On a robot's elbow pin, a bearing sits at each side of a cast aluminium lug. The bearing's inner ring is clamped toward the lug, but its outer ring belongs to the other arm and mustn't touch it. Fill the gap on the pin.

From the middle of the lug outward:
- 26.0: lug face; its 15 mm bore opens to 16 at the mouth
- 27.9: a 15 × 21 shim ring, then the bearing's inner ring, 21.4 outside

The pin is 14.98 in diameter. About 9 kN of clamp load passes through the part, and the aluminium yields at 165 MPa. Two pieces go into each robot, so 200 a year.

A plain ring does it, and its length follows from the gap: 27.9 − 26.0 = 1.9 mm. The bore is 15.1, free on the pin.

The outside is the real choice, and the aluminium decides it. With 20 mm and edges broken by 0.3, the ring bears on the lug between 16 and 19.4, about 95 mm². That is 9,000 / 95 = 95 MPa, safe against 165. At 18 mm only 37 mm² would be left, about 245 MPa, and the lug would yield and the clamp go slack. At 20 it also stays inside the inner ring's 21.4, so it can't rub on the part that turns.

C45 holds its length under this load. The ring is parted from bar and faced to length.

The part in CadQuery (millimetres):

```python
"""Elbow spacer. It stands on the lug's face at z = 0, which is 26 from the lug's middle; z runs outward."""

import cadquery as cq

ELBOW_BEARING = (15, 35, 15.9)
ELBOW_SHIM = (15, 21, 0.2)  # DIN 988, beside each elbow bearing: bore, outside, nominal thickness
ELBOW_X = 45
PIN_SPACER = 20
LUG_SEAT_X = 26

ELBOW_BEARING_X = ELBOW_X - 1
ELBOW_SHIM_X = ELBOW_BEARING_X - ELBOW_BEARING[2] - ELBOW_SHIM[2]
bore = ELBOW_BEARING[0] + 0.1
outside = PIN_SPACER
length = ELBOW_SHIM_X - LUG_SEAT_X
lead_in = 0.3

ring = (
    cq.Workplane("XY")
    .circle(outside / 2)
    .circle(bore / 2)
    .extrude(length)
    .edges("%CIRCLE")
    .chamfer(lead_in)
)

result = ring
```
